This wheel pulls a diamond wire round a 500 mm circle at 980 rpm, at the end of a hand-raised arm where every kilogram counts. 150 a year.

It sits on a hub with a flange 142 in diameter, a spigot of 80 and six M12 threads on a 110 circle.

A rubber liner carries the wire. Its foot is 26 wide and sits on a diameter of 444. Each flank has a bead 10 wide and 3 high at radius 233. The wheel must support the near flank up to a diameter of 492; a loose ring, 492 outside and 368 inside, 8 thick, closes the far one. Twelve M10 screws on a 408 circle hold the ring, and their heads must not stand out on the near face.

Loads: 2,300 N across the rim, 230 N·m steady and 315 at peak. Wet, abrasive slurry.

Weight at the arm's end decides the material. In 6061-T6 the wheel weighs about 12 kg; in steel it would be about 35.

A flange 10 thick and the liner's 26 mm foot make the wheel 36 thick. A groove in the flange, 10 wide and 3 deep, takes the liner's bead. The web is sunk by 10 on both faces between boss and rim, which saves over 3 kg and leaves 16 mm. The wire runs only 5 mm from the web's middle plane, so its pull hardly bends the web.

The boss stays at full thickness for the 80 bore and the M12 screws. Twelve counterbores, 18 wide and 10 deep, sink the M10 heads flush.

The blank is cut from plate. The far side and the liner's seat are routed first, and the lathe's jaws close on that seat. Near face, rim and bore are then turned in one chucking, so they run true to each other.

The model, in FreeCAD:

```python
"""Drive wheel."""

import FreeCAD as App
import Part
from FreeCAD import Vector
from math import cos, hypot, radians, sin

HUB_SPIGOT = 80
HUB_PCD = 110
HUB_SCREWS = 6
WHEEL_D = 492
WHEEL_T = 36
WHEEL_FLANGE = 10
LINER_SEAT = 444
WHEEL_BOSS_R, WHEEL_BAND_R, WHEEL_SINK = 92, 176, 10
RIM_PCD = 408
RIM_SCREWS = 12
BEAD_R, BEAD_W, BEAD_H = 233, 10, 3  # a bead on each flank lies in a groove, and holds the liner against 2.8 N a mm of centrifugal force
CLEAR = {5: 5.5, 6: 6.6, 8: 9, 10: 11, 12: 13.5, 16: 17.5}


def polar(r, angle):
    return r * cos(radians(angle)), r * sin(radians(angle))


def circle_of(d, count, first=0):
    return [polar(d / 2, first + 360 * k / count) for k in range(count)]


def chamfered(corners):
    """A closed outline in which each corner (r, z, c) is broken by c."""
    points = []
    for before, here, after in zip(corners[-1:] + corners, corners, corners[1:] + corners[:1]):
        for other in (before, after) if len(here) == 3 else ():
            share = here[2] / hypot(other[0] - here[0], other[1] - here[1])
            points.append((here[0] + share * (other[0] - here[0]), here[1] + share * (other[1] - here[1])))
        if len(here) == 2:
            points.append(here)
    return points


def half_section(corners):
    """Half the section of a round piece, by radius and height."""
    points = [Vector(r, 0, z) for r, z in chamfered(corners)]
    return Part.Face(Part.makePolygon(points + points[:1]))


HUB_HOLES, RIM_HOLES = circle_of(HUB_PCD, HUB_SCREWS, 30), circle_of(RIM_PCD, RIM_SCREWS)
WHEEL_FACE = [(WHEEL_BOSS_R, 0), (WHEEL_BOSS_R + WHEEL_SINK, WHEEL_SINK), (WHEEL_BAND_R - WHEEL_SINK, WHEEL_SINK), (WHEEL_BAND_R, 0)]
DRIVE_WHEEL = [(HUB_SPIGOT / 2, 0, 1), *WHEEL_FACE, (WHEEL_D / 2, 0, 1), (WHEEL_D / 2, WHEEL_FLANGE, 0.5), (LINER_SEAT / 2, WHEEL_FLANGE), (LINER_SEAT / 2, WHEEL_T, 1),
               *[(r, WHEEL_T - z) for r, z in reversed(WHEEL_FACE)], (HUB_SPIGOT / 2, WHEEL_T, 1)]
RIM_COUNTERBORE = (18, 10)


def bead_groove(face):
    inner, outer = BEAD_R - BEAD_W / 2, BEAD_R + BEAD_W / 2
    return half_section([(inner, face - BEAD_H), (outer, face - BEAD_H), (outer, face), (inner, face)])


wheel = half_section(DRIVE_WHEEL).revolve(Vector(0, 0, 0), Vector(0, 0, 1), 360)
wheel = wheel.cut(bead_groove(WHEEL_FLANGE).revolve(Vector(0, 0, 0), Vector(0, 0, 1), 360))

holes = [Part.makeCylinder(CLEAR[12] / 2, WHEEL_T + 2, Vector(x, y, -1)) for x, y in HUB_HOLES]
for x, y in RIM_HOLES:
    holes.append(Part.makeCylinder(CLEAR[10] / 2, WHEEL_T + 2, Vector(x, y, -1)))
    holes.append(Part.makeCylinder(RIM_COUNTERBORE[0] / 2, RIM_COUNTERBORE[1] + 1, Vector(x, y, -1)))

result = wheel.cut(holes)
Part.show(result)
```
